- Lower front cover of a warehouse robot, and the backing of its bumper strip. One each, 200 a year.
- Datum: floor under the robot's centre, nose toward −x.
- Outer line: sides y ±365, nose radius 489, corners 50. The cover above begins at z 58.5. Keep 15 mm off the floor.
- Behind it: a steel rail at the nose, outer radius 486.9, z 18 to 48; lugs at the sides, outer faces y ±363.
- M4 threads at x −222, z 26 on both sides, and at the nose's middle, z 42.
- The bumper strip is bonded on at z 20 to 35. Its end clips pass inward at x −263 to −284, z 21 to 37.
- A hatch closes on it with two magnets at z 52.
- Wheels of 85 radius turn at x 0, z 85.

The hatch's magnets need iron and the bumper needs a firm back, so this is steel: 2 mm DC01, laser-cut flat and rolled to the nose. Two millimetres fit between the outer line and the rail with 0.1 mm to spare, so a knock goes through the sheet into the rail.

The band ends at z 57.5, 1 mm below the cover. Beside the wheels it stands 15 mm off the floor; forward of x −255 its lower edge is at z 21.

Each end follows a 90 mm arch round the wheel, 5 mm clear of the tyre. The thin tip that this would leave is cut off at x −64.

For the bumper's clips there are notches 35 mm long, open downward and up to z 43, so the clips can be fitted after the skirt. Three 4.5 mm holes take the M4 screws. White paint finishes it.

The model, in CadQuery:

```python
"""Front skirt."""

import math
import cadquery as cq

HALF_W, NOSE_R = 365, 489  # plan at the seam
NOSE_CORNER = 50
BELLY = 15
SEAM = 58
GAP = 0.5  # half a panel gap
AXLE_Z = 85
ARCH_R = 90
SKIRT_T, SKIRT_HEM, SKIRT_TIP_X, NOTCH_X0, NOTCH_X1, NOTCH_Z = 2, 21, 64, 255, 290, 43
SKIRT_SCREW_X, SKIRT_SCREW_Z, END_SCREW_Z = 222, 26, 42
BASE_T = 6
CLEAR = {3: 3.4, 4: 4.5, 5: 5.5, 6: 6.6, 8: 9, 10: 11}


def plan_half(inset):
    """The nose half of the plan, from the belly up to the seam."""
    cy = HALF_W - NOSE_CORNER
    cx = -math.sqrt((NOSE_R - NOSE_CORNER) ** 2 - cy**2)
    side, scale_up = HALF_W - inset, (NOSE_R - inset) / (NOSE_R - NOSE_CORNER)
    return (
        cq.Workplane("XY", origin=(0, 0, BELLY))
        .moveTo(0, side)
        .lineTo(cx, side)
        .tangentArcPoint((cx * scale_up, cy * scale_up), relative=False)
        .threePointArc((inset - NOSE_R, 0), (cx * scale_up, -cy * scale_up))
        .tangentArcPoint((cx, -side), relative=False)
        .lineTo(0, -side)
        .close()
        .extrude(SEAM - GAP - BELLY)
    )


band = plan_half(0).cut(plan_half(SKIRT_T))

arch = cq.Workplane("XZ").center(0, AXLE_Z).circle(ARCH_R).extrude(HALF_W, both=True)
band = band.cut(arch)

# blunts the tips under the arch
tips = cq.Workplane("XY").box(2 * SKIRT_TIP_X, 2 * HALF_W, SEAM, centered=(True, True, False))
band = band.cut(tips)

hem = (
    cq.Workplane("XY")
    .box(NOSE_R, 2 * NOSE_R, BASE_T, centered=(False, True, False))
    .translate((-NOTCH_X0 - NOSE_R, 0, SKIRT_HEM - BASE_T))
)
band = band.cut(hem)

# the notches for the bumper's clips
notches = (
    cq.Workplane("XY")
    .box(NOTCH_X1 - NOTCH_X0, 2 * NOSE_R, NOTCH_Z, centered=(False, True, False))
    .translate((-NOTCH_X1, 0, 0))
)
band = band.cut(notches)

side_screws = (
    cq.Workplane("XZ")
    .center(-SKIRT_SCREW_X, SKIRT_SCREW_Z)
    .circle(CLEAR[4] / 2)
    .extrude(HALF_W, both=True)
)
end_screw = (
    cq.Workplane("YZ", origin=(-NOSE_R, 0, END_SCREW_Z))
    .circle(CLEAR[4] / 2)
    .extrude(2 * SKIRT_T)
)
band = band.cut(side_screws).cut(end_screw)

result = band
```
